Two seams run round the case of a small servo that must keep out dust and splashes to IP54. Both take the same seal.
- The groove's outer wall is 39.1 x 19.1 mm with R1.05 corners. Its inner wall is 37.8 x 17.8 mm, with R1.2 corners at one seam and open corners at the other.
- When the case is screwed shut, the groove is 0.95 mm high, give or take 0.1 mm.
- Its floor is milled aluminium, its lid moulded nylon. Only four 2 mm screws pull them together, so the seal must close under a light load.
- At one seam the lead's rubber grommet fills a notch in the lid, 5.3 mm wide and 3.6 mm deep, in the middle of one end. The seal bears on the grommet there, which is 4 mm high before it is squeezed, and the groove has no inner wall.
- The seal is laid in by hand, and must go back in after the case has been opened for checking.
- 200,000 a year, two in each servo.

The groove is only 0.65 mm wide, too narrow for a round cord tall enough to take up 0.1 mm of error either way. So the section is an upright oval, 0.45 mm wide and 1.2 mm high.

Closed to 0.95 mm, it is squeezed by 21 %. At the groove's limits of 1.05 and 0.85 mm that becomes 12 and 29 %, so it stays squeezed and never fills the groove. Its section of 0.50 mm² fills 80 % of the groove's 0.62 mm², which leaves the rubber somewhere to go.

Over the notch, seal and grommet are 5.2 mm high together, in a space of 4.55 mm, or 4.65 mm at the groove's upper limit. So both stay squeezed there too, as long as the seal stands upright. With no inner wall behind it, so tall and thin a seal could lean inward over those 5.3 mm. That is still to be tried, by spraying the first cases at that end and opening them. If water gets in, the grommet needs a ridge behind the seal in place of the wall.

Both edges are round beads, which touch along a narrow line and so need little force from the screws. Silicone is soft and recovers after opening.

The frame runs midway between the walls, 38.45 x 18.45 mm on its centreline, with 0.1 mm free on each side for laying it in. It is compression moulded and parted between the beads, so no flash lies on a sealing line.

The part in FreeCAD (millimetres):

```python
"""Seam gasket. A frame with a round bead on each face, midway between the groove's inner and outer walls; z = 0 is its middle."""

import FreeCAD as App
import Part
from FreeCAD import Vector

CASE_L, CASE_W, CASE_R = 40, 20, 1.5
SPIGOT_L, SPIGOT_W, SPIGOT_R = 37.8, 17.8, 1.2  # the groove's inner wall
GASKET_W = 0.45
GASKET_H = 1.2
SEAM_LIP = 0.45
GASKET_SEAT = (CASE_L - 2 * SEAM_LIP, CASE_W - 2 * SEAM_LIP, CASE_R - SEAM_LIP)

length, width, radius = ((outer + inner) / 2 for outer, inner in zip(GASKET_SEAT, (SPIGOT_L, SPIGOT_W, SPIGOT_R)))

# centre of the corner at +x, +y
x = length / 2 - radius
y = width / 2 - radius
corner_centre = Vector(x, y, 0)

# section across the long side, where it meets the corner
bead_r = GASKET_W / 2
bead_z = GASKET_H / 2 - bead_r
y_in = width / 2 - bead_r
y_out = width / 2 + bead_r
section = Part.Face(Part.Wire([
    Part.LineSegment(Vector(x, y_out, -bead_z), Vector(x, y_out, bead_z)).toShape(),
    Part.Arc(Vector(x, y_out, bead_z), Vector(x, width / 2, GASKET_H / 2), Vector(x, y_in, bead_z)).toShape(),
    Part.LineSegment(Vector(x, y_in, bead_z), Vector(x, y_in, -bead_z)).toShape(),
    Part.Arc(Vector(x, y_in, -bead_z), Vector(x, width / 2, -GASKET_H / 2), Vector(x, y_out, -bead_z)).toShape(),
]))

# half of the frame: a long side, a corner, a short side and a corner
long_side = section.extrude(Vector(-2 * x, 0, 0))
corner = section.revolve(corner_centre, Vector(0, 0, -1), 90)
short_side = section.rotated(corner_centre, Vector(0, 0, 1), -90).extrude(Vector(0, -2 * y, 0))
half = [long_side, corner, short_side, corner.mirror(Vector(0, 0, 0), Vector(0, 1, 0))]
other_half = [s.rotated(Vector(0, 0, 0), Vector(0, 0, 1), 180) for s in half]

gasket = half[0].multiFuse(half[1:] + other_half).removeSplitter()

result = gasket
Part.show(result)
```
